- The movable thumb of a toy robot's hand. A child swings it through 40°, and it stays put. One is needed in each hand, left and right.
- Datum: the pivot axis and the middle of the thumb's width.
- Two split ribs carry it, each 1.5 mm thick with a 3.2 mm bore. Their inner faces are 8.6 mm apart.
- An O-ring, 3 mm bore and 1 mm cord, sits at the inner face of either rib and is to be squeezed endways to 0.8 mm.
- To end the opening, the hand has a ledge 2.9 mm below the axis, beginning 2.6 mm from it toward the back of the hand. Closing ends on the palm.
- The palm's opening is 8.6 mm wide and ends 5.4 mm below the axis.
- Load: 67 N of pull through the pivot.
- 400,000 a year.

One part should serve both hands, so the thumb is symmetric about its middle plane. Turned round, it fits the other side. The mould parts in that same plane, and both flanks taper away from it. The material is blue ABS.

Squeezing both rings to 0.8 mm between ribs 8.6 mm apart leaves 7 mm for the thumb's width. A collar 4.8 mm across gives each ring a flat face to press on.

The pivot pins are moulded on, 3 mm thick and 2.3 mm long, with bevelled ends. Each takes half of the 67 N, about 1.5 mm out from the collar. That bends it to 20 MPa, about half of what ABS bears.

Behind the pivot a heel runs 4.6 mm back. Where it meets the hand's ledge, its corner has turned down and is 4.2 mm back, so it overlaps the ledge by 1.6 mm and stops the opening. The tip hooks down. Three shallow creases across the thumb's width are there for looks.

The model, in FreeCAD:

```python
"""Thumb. Its heel, behind the pivot, ends its opening. A ring presses on either end of its collar."""

import math
import FreeCAD as App
import Part
from FreeCAD import Vector

SQUEEZE = 0.2
THUMB_W = 7
THUMB_PIN = 3
THUMB_CREASES = ((-7.6, 2.2), (-13.4, -5.6), (-9.2, -8.8))
THUMB = ((4.6, -0.6), (1.2, 2.2), (-7.5, 2), (-12, 0.4, 1), (-13.3, -4, 2), (-13, -10.8), (-11.6, -12.2, 0.6), (-10, -11.6, 0.6), (-9, -5.6, 2), (-7.2, -2.2, 1), (4.6, -2.2))
THUMB_RING = 1  # cord of the O-ring that keeps the joint where the hand has set it
Y, Z = Vector(0, 1, 0), Vector(0, 0, 1)


def corners(points):
    """Each corner with the directions toward its two neighbours."""
    spots = [Vector(p[0], p[1], 0) for p in points]
    return [(p, (spots[k - 1] - p).normalize(), (spots[(k + 1) % len(spots)] - p).normalize()) for k, p in enumerate(spots)]


def inset(points, depth):
    """The outline with every side moved inward by depth."""
    turn = math.copysign(1, sum(p[0] * q[1] - q[0] * p[1] for p, q in zip(points, (*points[1:], points[0]))))
    moved = []
    for given, (p, back, on) in zip(points, corners(points)):
        m, n = back.cross(Z) * turn, Z.cross(on) * turn
        p = p + (m + n) * (depth / (1 + m.dot(n)))
        moved.append((p.x, p.y, *given[2:]))
    return tuple(moved)


def outline(points, h):
    """A closed wire at height h along y; a corner's third number rounds it."""
    edges, ends = [], []
    for given, (p, back, on) in zip(points, corners(points)):
        radius, angle = sum(given[2:]), back.getAngle(on) / 2
        arc = [p]
        if radius:
            middle = (back + on).normalize()
            arc = [p + back * (radius / math.tan(angle)), p + middle * (radius / math.sin(angle) - radius), p + on * (radius / math.tan(angle))]
        ends.append([Vector(q.x, h, q.y) for q in arc])
    for arc, following in zip(ends, (*ends[1:], ends[0])):
        if len(arc) > 1:
            edges.append(Part.Arc(*arc).toShape())
        edges.append(Part.LineSegment(arc[-1], following[0]).toShape())
    return Part.Wire(edges)


def stack(points, *levels):
    """A solid through the outline at each (height, inset)."""
    return Part.makeLoft([outline(inset(points, depth), h) for h, depth in levels], True, True)


def rod(*profile):
    """A round feature about the y axis, from its (radius, distance along) profile."""
    ring = [(0, profile[0][1]), *profile, (0, profile[-1][1])]
    points = [Vector(r, h, 0) for r, h in ring]
    return Part.Face(Part.makePolygon(points + points[:1])).revolve(Vector(0, 0, 0), Y, 360)


THUMB_ROOM = THUMB_W / 2 + THUMB_RING * (1 - SQUEEZE)  # from the middle of the thumb to either rib

edge, end, r, collar = THUMB_W / 2, THUMB_ROOM + 1.5, THUMB_PIN / 2, THUMB_PIN / 2 + 0.9
thumb = stack(THUMB, (-edge, 0.5), (0.6 - edge, 0.07), (0, 0), (edge - 0.6, 0.07), (edge, 0.5))
thumb = thumb.fuse(rod((r - 0.25, -end), (r, 0.25 - end), (r, -edge), (collar, -edge), (collar, edge), (r, edge), (r, end - 0.25), (r - 0.25, end))).removeSplitter()

creases = []
for x, z in THUMB_CREASES:
    creases.append(Part.makeCone(1.1, 0.7, edge + 0.1, Vector(x, -edge - 0.1, z), Y))
    creases.append(Part.makeCone(0.7, 1.1, edge + 0.1, Vector(x, 0, z), Y))
thumb = thumb.cut(creases)

result = thumb
Part.show(result)
```
